- Tops the lifting column of a laser tripod and carries the instrument. Datum: the column's top face.
- Above: lasers, or an adapter, with a 5/8-11 UNC socket at least 17 mm deep. They must seat on a flat face.
- Below: an aluminium column, 19 mm outside, with an 8 mm bore down its middle. A 3 mm pin crosses column and bore 7 mm below the datum; the lifting rack hangs on it.
- With the column down, this part lands on a fixed collar. The collar's hole is 20.5 mm wide at the top, and raised ribs begin at 25.6 mm diameter.
- Worst load: a 3 kg laser on a 37.5 mm adapter, centre of mass 80 mm above that, carried with the column level.
- Hands tighten instruments against it, outdoors. 50,000 a year.

A coaxial thread, flange and spigot suit turning from bar, here 6061-T6.

The flange is 24 mm across, inside the ribs at 25.6 mm. Its edges are rounded by 1.5 mm, so the flat underside is 21 mm across and only just lands round the collar's 20.5 mm hole. It is 6.5 mm thick, which gives fingers an edge to hold.

The stud stands 16 mm above the flange, so it does not bottom in a 17 mm socket. Its first 4 mm are turned down to 12.6 mm, below the thread's root. The threading tool runs out there, and the instrument can screw down flat on the flange.

The 20 mm spigot is 8.04 mm in diameter, a press fit in the 8 mm bore. The rack's pin crosses it 7 mm down. Carried level, the laser gives 29.4 N × 131 mm = 3,850 N mm at this pin. Even if the drilled section, about 19 mm³, took all of that, it would see about 205 MPa, below the alloy's yield.

The part in FreeCAD (millimetres):

```python
"""Stud. Knurled flange on z = 0, 5/8-11 thread above it, knurled spigot below; knurls and thread are drawn plain."""

import FreeCAD as App
import Part
from FreeCAD import Vector

SPIGOT_D = 8
SPIGOT_L = 20
PIN_D = 3
STUD_PIN_DOWN = 7
STUD_D = 15.875
FLANGE_D, FLANGE_H, FLANGE_EDGE, NECK_D, NECK_L, STUD_L = 24, 6.5, 1.5, 12.6, 4, 16
STUD_EDGE = 1.5
SPIGOT_FIT = SPIGOT_D + 0.04

flange = Part.makeCylinder(FLANGE_D / 2, FLANGE_H)
flange = flange.makeFillet(FLANGE_EDGE, [e for e in flange.Edges if isinstance(e.Curve, Part.Circle)])

spigot, neck, thread, top = SPIGOT_FIT / 2, NECK_D / 2, STUD_D / 2, FLANGE_H + STUD_L
profile = [
    (0, -SPIGOT_L), (spigot - 1, -SPIGOT_L), (spigot, 1 - SPIGOT_L), (spigot, FLANGE_H), (neck, FLANGE_H), (neck, FLANGE_H + NECK_L),
    (thread, FLANGE_H + NECK_L), (thread, top - STUD_EDGE), (thread - STUD_EDGE, top), (0, top),
]
outline = Part.makePolygon([Vector(x, 0, z) for x, z in profile + profile[:1]])
shank = Part.Face(outline).revolve(Vector(0, 0, 0), Vector(0, 0, 1), 360)

pin_hole = Part.makeCylinder(PIN_D / 2, FLANGE_D, Vector(0, -FLANGE_D / 2, -STUD_PIN_DOWN), Vector(0, 1, 0))

stud = flange.fuse(shank).cut(pin_hole).removeSplitter()

result = stud
Part.show(result)
```
